Grass and gate poles reach into a racing quadcopter's nose bay from the side, so a light cover is wanted on the left. Take x from the centre line, y rearward from the craft's middle and z from the bottom plate's upper face. The cover screws to a flat wall at x 15.6 by two M3 screws at (y, z) = (-58, 3.1) and (-39, 26.6), and fits between plates at z 0 and 31. A propeller sweeps a 65 mm radius about x 87, y -72. An arm with its wires lies behind y -38 up to z 9. In front, the wall steps out 0.4 mm to a rim, at y -68.8 below z 3.4 and at y -52.5 above z 26. Behind, from z 12 up, the end of a side guard slants from (x, y) = (15.6, -29) to (26, -17.5). Above z 25 its inner edge draws back along that slant, to (17.3, -27) from z 27 up. At 2,000 a year, it should shrug off knocks and weigh little.

A flat 1 mm sheet on two screws would flap and dent. Pressed outward by 4.4 mm between z 12.5 and 17.2, the same sheet becomes a shallow channel and is much stiffer for about 0.1 g more.

5052-H32 aluminium takes these bends, made with a 1 mm inside radius, and 2,000 a year of one shape suits a stamping die. The bulge's slopes end short of both screws. Up to z 6.3 and from z 23.4 the sheet lies flat on the wall, 0.3 mm past the screws' 5.7 mm heads, so that tightening clamps metal on metal. Slopes that ran on to z 3 and 28 would need a seat sunk into them at each screw. A sharp rim on such a seat, with no inside radius where the sheet wants 1 mm, is likely to tear. A rounded rim would still leave a pocket up to 4.4 mm deep to be drawn, in an alloy that stretches by only about a tenth before it breaks. Here all four bends run straight, 1 mm inside and 2 mm outside, and nothing is drawn.

The bulge ends at x 21, where it still clears the propeller's circle by 3 mm in plan. Top and bottom edges stop 0.2 mm short of the plates. The rear edge slants forward toward the bottom, from y -39 at z 12.5 to y -51.5 at z 3, and so leaves the arm and its wires free. The front edge keeps 0.3 mm off the rim, and the upper rear edge about 1 mm off the guard.

The part in CadQuery (millimetres):

```python
"""Cheek left."""

import math
import cadquery as cq

M3_CLEAR = 3.2
CAGE_X = 11
CAGE_WEB = 4.6
TIE_REAR = (-39, 26.6)
CHEEK_SCREW = (-58, 3.1)
CHEEK_T, CHEEK_R, CHEEK_BULGE = 1, 1, 4.4
CHEEK_X = CAGE_X + CAGE_WEB + CHEEK_T
CHEEK_Z = (0.2, 3, 12.5, 22, 28, 30.8)
CHEEK_BENDS = (6.8, 12.5, 17.2, 22.9)  # heights of the straight bends, which leave the sheet flat under both screws' heads
CHEEK_FRONT = (-68.3, -66, -55, -50.3, -52.2, -52.2)
CHEEK_REAR = (-52.2, -51.5, -39, -30.5, -29.5, -29.5)
CHEEK_KNEE = (-32.5, 17)

CHEEK_HOLES = [CHEEK_SCREW, TIE_REAR]


def cheek_line(x, shift):
    """The sharp corners (x, z) of one face of the sheet, from the bottom up; its bends lie shift further from mid-height."""
    low, start, end, high = CHEEK_BENDS
    return [
        (x, CHEEK_Z[0] - 8),
        (x, low - shift),
        (x + CHEEK_BULGE, start - shift),
        (x + CHEEK_BULGE, end + shift),
        (x, high + shift),
        (x, CHEEK_Z[-1] + 8),
    ]


def cheek_outline():
    rear = list(zip(CHEEK_REAR, CHEEK_Z))
    return [*zip(CHEEK_FRONT, CHEEK_Z), *reversed([*rear[:3], CHEEK_KNEE, *rear[3:]])]


def is_bend(edge):
    return CHEEK_Z[0] < edge.Center().z < CHEEK_Z[-1]


def is_inside_bend(edge):
    """Whether the edge lies on the hollow side of its bend."""
    middle = CHEEK_X - CHEEK_T / 2 + CHEEK_BULGE / 2
    return abs(edge.Center().x - middle) < CHEEK_BULGE / 2


lean = math.atan2(CHEEK_BULGE, CHEEK_BENDS[1] - CHEEK_BENDS[0])
shift = CHEEK_T / 2 * math.tan(lean / 2)
inner = cheek_line(CHEEK_X - CHEEK_T, -shift)
outer = cheek_line(CHEEK_X, shift)

# the bent sheet
sheet = cq.Workplane("XZ").polyline([*inner, *reversed(outer)]).close().extrude(80)
sheet = sheet.edges("|Y").filter(lambda e: is_bend(e) and is_inside_bend(e)).fillet(CHEEK_R)
sheet = sheet.edges("|Y").filter(lambda e: is_bend(e) and not is_inside_bend(e)).fillet(CHEEK_R + CHEEK_T)

# its outline in side view
side = cq.Workplane("YZ", origin=(CAGE_X, 0, 0)).polyline(cheek_outline()).close().extrude(2 * CAGE_X)
sheet = sheet.intersect(side)

# the screw holes
result = (
    sheet.copyWorkplane(cq.Workplane("YZ", origin=(CHEEK_X, 0, 0)))
    .pushPoints(CHEEK_HOLES)
    .hole(M3_CLEAR, CHEEK_T)
)
```
